Turned by hand with about 5 Nm, this shaft drives the worm of a hoist that lifts the table of a workshop press. From its driven end, a crank socket covers the first 33 mm, plain 16 mm bearings lie at 51 to 70 and 120 to 139 mm, and the worm, 49.6 mm long and bored 16 mm, sits between them with its hub towards the crank; both must turn with the shaft and come off for repair. The gear pushes the worm sideways with 0.6 kN and along the axis with 1.5 kN at a radius of 15 mm, a thrust that the frame takes at the worm's ends; 200 are needed a year, greased monthly.

Since the frame takes the thrust, the shaft needs no shoulder and can be one plain diameter. It slides in through bearing, worm and bearing after the worm is in place.

It is C45 bright bar, ground centreless to 15.94 mm for a running fit in the 16 mm bores. At 140 mm long it ends just past the far bearing.

Two 5 mm cross holes, at 17 and 76.2 mm, take spring pins through the crank socket and the worm's hub. Pins can be driven out again and need no keyways. The second hole is the weak section. Over 69 mm between the bearings' centres, 0.6 kN gives about 10 Nm and the offset thrust up to 11 Nm more. Even if all of it reached the hole, the stress would be near 115 MPa, which is low for C45.

Ends are faced and chamfered 1 mm so that they don't scrape the reamed bores.

The model, in CadQuery:

```python
"""Worm shaft."""

import cadquery as cq

PLAY = 0.06
WORM_L = 49.6
WORM_HUB = 12
SHAFT_D, SHAFT_L, SHAFT_Y = 16, 140, -95
DRIVE_Y = -62
DRIVE_PIN = 16
CROSS_PIN = 5

WORM_PIN_Y = (WORM_HUB - WORM_L) / 2
SHAFT_HOLES = [(0, y - SHAFT_Y) for y in (WORM_PIN_Y, DRIVE_Y - DRIVE_PIN)]

d = SHAFT_D - PLAY
shaft = cq.Workplane("XY").circle(d / 2).extrude(SHAFT_L).faces("<Z or >Z").edges().chamfer(1)
pins = cq.Workplane("YZ").pushPoints(SHAFT_HOLES).circle(CROSS_PIN / 2).extrude(SHAFT_D, both=True)

result = shaft.cut(pins)
```
